A zoom camera rides in a square housing on top of a robot's mast. I'd like you to do the front end of that housing, which holds the camera as well.

The housing is a 70 mm square tube with 4 mm walls. Its front edge is the datum, and everything below lies behind it unless I say otherwise. Countersunk M3 holes sit in the middle of its left and right walls, 5 mm back.

The camera weighs 190 g. Its barrel is 35.5 across and ends level with the datum. Its body is 60 mm square and has a flat front 10 mm back, with M3 threads at the corners of a 52 mm square centred on the lens. The lens is sealed, and its view mustn't be cut off. The camera should come out with this part for service. Rain, sun and the odd branch. 100 a year.

The camera should come out with the front, so I bolt it to this part and not to the housing. It becomes a stepped plug: a 4 mm flange, 70 mm square, covers the tube's end, and a 61.7 mm block goes 10 mm inside with 0.15 clear a side.

The back of that block meets the camera's flat front. Four countersunk M3 screws run through the full 14 mm into the camera, and their heads lie flush. Two M3 threads in the block's sides, 5 mm back, take the housing's screws.

The barrel passes through a 36 mm hole and stops 4 mm behind the front, so the flange takes a knock before the lens does. The hole's mouth opens at 45 degrees to 40 mm to keep its edge out of view.

Fitted dry, the part lets rain creep under the flange, past the six screws, and through the 0.25 mm round the barrel to the back of the block. So a 1 mm bead of neutral-cure silicone goes on the camera's flat front round the barrel, a 2 mm one on the back of the flange, and a dab under each screw head. If the barrel's bead is all squeezed into the gap, it rises under 4 mm of the 10 to the lens; a 2 mm bead could fill the gap and smear the glass. The camera comes out with this part, so only the flange's bead and the dabs under the two side screws are cut and renewed each time; the others stay until the camera itself is changed.

The piece is milled from 6061-T6 in two set-ups, its side threads are drilled and tapped in a jig, and it is anodised.

CAD program (CadQuery, mm):

```python
"""Camera face. Silicone seals it to the camera and the housing."""

import cadquery as cq

DRUM_HALF = 30.85
TUBE = 70
TUBE_WALL = 4
CLEAR = {3: 3.4}


def camera_plug():
    """Closes an end of the camera's housing; X up, Z outward from the tube's edge."""
    plate = (
        cq.Workplane("XY")
        .box(TUBE, TUBE, 4, centered=(True, True, False))
        .edges("|Z")
        .fillet(TUBE_WALL)
    )
    drum = (
        cq.Workplane("XY", origin=(0, 0, -10))
        .box(2 * DRUM_HALF, 2 * DRUM_HALF, 10, centered=(True, True, False))
        .edges("|Z")
        .fillet(1)
    )
    plug = plate.union(drum)
    for side in (-1, 1):
        plane = cq.Plane(origin=(0, side * DRUM_HALF, -5), xDir=(1, 0, 0), normal=(0, side, 0))
        plug = plug.cut(cq.Workplane(plane).circle(3 / 2).extrude(-8))
    return plug


face = (
    camera_plug()
    .faces(">Z")
    .workplane(origin=(0, 0, 4))
    .cskHole(36, 40, 90)
    .faces(">Z")
    .workplane(origin=(0, 0, 4))
    .rarray(2 * 26, 2 * 26, 2, 2)
    .cskHole(CLEAR[3], 2.24 * 3 + 0.06, 90)
)

result = face
```
